The spinning shell of a motor holds fourteen magnets and closes their magnetic circuit. Everything below is measured from its rear end.

At the rear it goes on an aluminium spigot of 46.58 mm, 6.5 mm long, up to a 50 mm shoulder. The spigot's last 2 mm are fingers that stand between the magnets. The magnets are glued inside from 4.5 to 34.5 mm; their backs have a radius of 23.2 mm. At the front a glued ring closes the shell: a 46.4 mm body behind a 46.9 mm flange. The flange lies from 36.7 to 39.7 mm and must land on something.

A fixed part stands at 40.5 mm, and the bay round the motor is 56 mm across. About 0.08 mWb passes through the wall between neighbouring magnets. Speed is 8,650 rpm, and each magnet pushes outward with 79 N. Please plan for 1,500 a year.

The wall is part of the magnetic circuit, so it must be steel. S355 tube does this, and it leaves little to cut away. I turn and bore it in one chucking, which keeps the magnets' seat true to the outside.

With 50 mm outside and a 46.5 mm bore the wall is 1.75 mm, and 0.08 mWb / (1.75 × 30 mm) is 1.5 T. The magnets load it little: fourteen of them at 79 N put 176 N of hoop tension in that same section, about 3 MPa.

The bore leaves 0.05 mm of glue behind the magnets and is 0.08 mm tight on the spigot. In the mouth it opens to 47 mm for 3.3 mm, which makes the step for the ring's flange and sinks the ring 0.3 mm below the rim. The length is 40 mm, so 0.5 mm stays free to the fixed part. Both bore ends have 0.3 mm lead-ins. Only the outside is coated black, and the glue meets bare steel.

CAD program (FreeCAD, mm):

```python
"""Can."""

import FreeCAD as App
import Part
from FreeCAD import Vector

BODY_D, BODY_L = 50, 60
CAP_L, RUN_GAP, REAR_L = 11, 0.5, 8.5
CAN_L = BODY_L - CAP_L - RUN_GAP - REAR_L
EDGE, SEAM = 0.2, 0.1  # broken edges; those where the can meets the rear cap
LEAD_IN = 0.3
CAN_BORE = 46.5
RING_SUNK = 0.3
MOUTH_D = 47
FLANGE_L = 3

rim, bore, mouth, step = BODY_D / 2, CAN_BORE / 2, MOUTH_D / 2, CAN_L - RING_SUNK - FLANGE_L
half = [
    (bore + LEAD_IN, 0),
    (rim - SEAM, 0),
    (rim, SEAM),
    (rim, CAN_L - EDGE),
    (rim - EDGE, CAN_L),
    (mouth + LEAD_IN, CAN_L),
    (mouth, CAN_L - LEAD_IN),
    (mouth, step),
    (bore, step),
    (bore, LEAD_IN),
]
profile = Part.makePolygon([Vector(r, 0, z) for r, z in half + half[:1]])
can = Part.Face(profile).revolve(Vector(0, 0, 0), Vector(0, 0, 1), 360)

result = can
Part.show(result)
```
